This is the chassis floor of a small indoor robot. Datum: its centre, front along -y, in mm.
- Below: four drive mounts, M3 at x ±87 and ±109.5, y ±67.5 and ±96.5. Their outer faces lie at x ±120.
- Wheels: 60 diameter, 30 wide, centred at (±154, ±82), tops 2.5 below the floor's underside.
- Above: two side frames, M4 at (±140, ±33), feet 84 long and reaching x ±152.
- Battery tray: M3 at (±72, -83.5 and -35.5); a 20 mm strap passes down at x 48.6 and -68.6, y -59.5.
- Circuit board: M3 pillars at (±60, 0 and 70). Converter: M3 at (±27, 114).
- Power-button holder: its face hangs down in front of the floor, with its back at y -175.2; 2.2 mm screws at (±12, -169.5).
- Motor looms with 16 x 5 plugs rise at (±25, -13 and 84).
- Load: 45 N on the side frames, plus one of these at a time: a 25 N side knock 320 above, a 30 N rearward knock on the screen 445 above, or a 100 N push down on the stop switch at (0, 60).
- Dry rooms; 100 a year.

Nearly everything asked for is a hole at a given place, so a flat plate does the job. It is laser cut from 2.5 mm 5052-H32, brushed and anodised, with no folds.

Between the wheels it narrows to 240 mm, flush with the drive mounts, which leaves the wheels open from above. Two ears, 314 mm across and 92 mm long, reach out under the side frames and stop 6 mm short of the wheels in plan. The side knock adds 25 x 320 / 280 = 29 N to one ear's 22.5 N. At the ear's root that gives 51.5 x 20 / 96 mm³ = 11 MPa. The knock on the screen is worse: with the frame's screws 66 mm apart, it puts 30 x 445 / 66 / 2 = 101 N on each ear's rear screw, where the weight adds 11 N. Even if only the rear half of the root carries that, it sees 112 x 20 / 48 mm³ = 47 MPa, a quarter of the sheet's yield strength of about 190 MPa. The push on the stop switch brings less, 82 N with the weight.

Holes for the tray, converter and board pillars are 4.2 mm, for clinched hardware, because nobody can hold a nut there later. The looms get 20 x 8 mm slots, which pass the plugs and leave room for edging. The strap gets 3.5 x 23 mm slots. Both ends are arcs of 236 mm radius, with four curved slots each.

The part in CadQuery (millimetres):

```python
"""Base deck."""

import math

import cadquery as cq

CLEAR = {2: 2.2, 2.5: 2.9, 3: 3.4, 4: 4.5, 5: 5.5}  # clearance holes
CLINCH = {2.5: (4.2, 6.3, 1.5), 3: (4.2, 6.3, 1.5), 4: (5.4, 7.9, 2), 5: (6.4, 8.7, 2)}  # shank, body, height
WHEELBASE = 164
CORNERS = {"front left": (1, -1, 34), "front right": (-1, -1, 2), "rear left": (1, 1, 25), "rear right": (-1, 1, 12)}  # side, end, turn
DECK_T = 2.5
SIDE_POST = (140, 33)
BASE_W, BASE_L, EAR_SPAN, EAR_L, NOSE_R, NOSE_W, NOSE_FROM, NOSE_CORNER = 240, 350, 314, 92, 236, 256, 120, 7  # the tail is like the nose
NOSE_SLOT_R, NOSE_SLOT_W, NOSE_SLOTS = 220, 6, [(-28.5, -18), (-12, -2), (2, 12), (18, 28.5)]  # degrees from the centre line
LOOM_SLOT_X, LOOM_SLOT_Y, LOOM_SLOT = 25, (-13, 84), (20, 8)
MOUNT_HOLES_X = (87, 109.5)
MOUNT_HOLE_Y = 14.5
TRAY_Y = -59.5
TRAY_SCREWS = (72, 24)
BATTERY = (116, 62, 30)
BATTERY_X = -10
STRAP_T = 1.2
STRAP_SLOT = (3.5, 23)
BOARD_Y = 35
BOARD_HOLES = (120, 70)
CONVERTER_Y = 114
CONVERTER_SCREWS = 54
HOLDER_FACE_T = 2.8
HOLDER_SCREWS = 24
HOLDER_SCREW_AT = 8.5
HOLDER_Y = -BASE_L / 2 - HOLDER_FACE_T - 0.2
SIDES = (1, -1)


def four(x, y, y0=0):
    return [(i * x, y0 + j * y) for j in (-1, 1) for i in SIDES]


MOUNT_SCREWS = {name: [(side * x, end * WHEELBASE / 2 + j * MOUNT_HOLE_Y) for x in MOUNT_HOLES_X for j in SIDES] for name, (side, end, _) in CORNERS.items()}
BASE_NUTS = four(*TRAY_SCREWS, TRAY_Y) + [(i * CONVERTER_SCREWS / 2, CONVERTER_Y) for i in SIDES]
STANDOFFS = four(BOARD_HOLES[0] / 2, BOARD_HOLES[1] / 2, BOARD_Y)
STRAP_SLOTS_X = [BATTERY_X + i * (BATTERY[0] + STRAP_T) / 2 for i in SIDES]
LOOM_SLOTS = [(i * LOOM_SLOT_X, y) for i in SIDES for y in LOOM_SLOT_Y]

nose_y = NOSE_R - BASE_L / 2


def nose_slot(end, start, stop):
    def at(r, degrees):
        a = math.radians(end * 90 + degrees)
        return (r * math.cos(a), r * math.sin(a) - end * nose_y)

    inner, outer = NOSE_SLOT_R - NOSE_SLOT_W / 2, NOSE_SLOT_R + NOSE_SLOT_W / 2
    middle = (start + stop) / 2
    return (
        cq.Workplane("XY")
        .moveTo(*at(outer, start))
        .threePointArc(at(outer, middle), at(outer, stop))
        .tangentArcPoint(at(inner, stop), relative=False)
        .threePointArc(at(inner, middle), at(inner, start))
        .tangentArcPoint(at(outer, start), relative=False)
        .close()
        .extrude(DECK_T)
    )


deck = cq.Workplane("XY").box(NOSE_W, BASE_L + 2, DECK_T, centered=(True, True, False))
for end in SIDES:
    deck = deck.intersect(cq.Workplane("XY").center(0, end * nose_y).circle(NOSE_R).extrude(DECK_T))
flare = (NOSE_W - BASE_W) / 2
waist = [(BASE_W / 2, NOSE_FROM - 2), (BASE_W / 2, 2 - NOSE_FROM), (NOSE_W / 2, -NOSE_FROM - flare), (NOSE_W, 0), (NOSE_W / 2, NOSE_FROM + flare)]
for side in SIDES:
    deck = deck.cut(cq.Workplane("XY").polyline([(side * x, side * y) for x, y in waist]).close().extrude(DECK_T))
deck = deck.edges("|Z").fillet(NOSE_CORNER)

ears = cq.Workplane("XY").box(EAR_SPAN, EAR_L, DECK_T, centered=(True, True, False)).edges("|Z").fillet(2)
deck = (
    deck.union(ears)
    .edges("|Z")
    .filter(lambda e: abs(abs(e.Center().x) - BASE_W / 2) < 0.01 and abs(e.Center().y) < EAR_L)
    .fillet(2)
)

for end in SIDES:
    for start, stop in NOSE_SLOTS:
        deck = deck.cut(nose_slot(end, start, stop))
deck = deck.cut(cq.Workplane("XY").pushPoints(LOOM_SLOTS).slot2D(*LOOM_SLOT).extrude(DECK_T))
for x in STRAP_SLOTS_X:
    deck = deck.cut(cq.Workplane("XY").center(x, TRAY_Y).rect(*STRAP_SLOT).extrude(DECK_T).edges("|Z").fillet(1))

result = (
    deck.faces(">Z")
    .workplane(origin=(0, 0, 0))
    .pushPoints([p for screws in MOUNT_SCREWS.values() for p in screws])
    .hole(CLEAR[3])
    .pushPoints(four(*SIDE_POST))
    .hole(CLEAR[4])
    .pushPoints(BASE_NUTS + STANDOFFS)
    .hole(CLINCH[3][0])
    .pushPoints([(i * HOLDER_SCREWS / 2, HOLDER_Y + HOLDER_SCREW_AT) for i in SIDES])
    .hole(DECK_T)
)
```
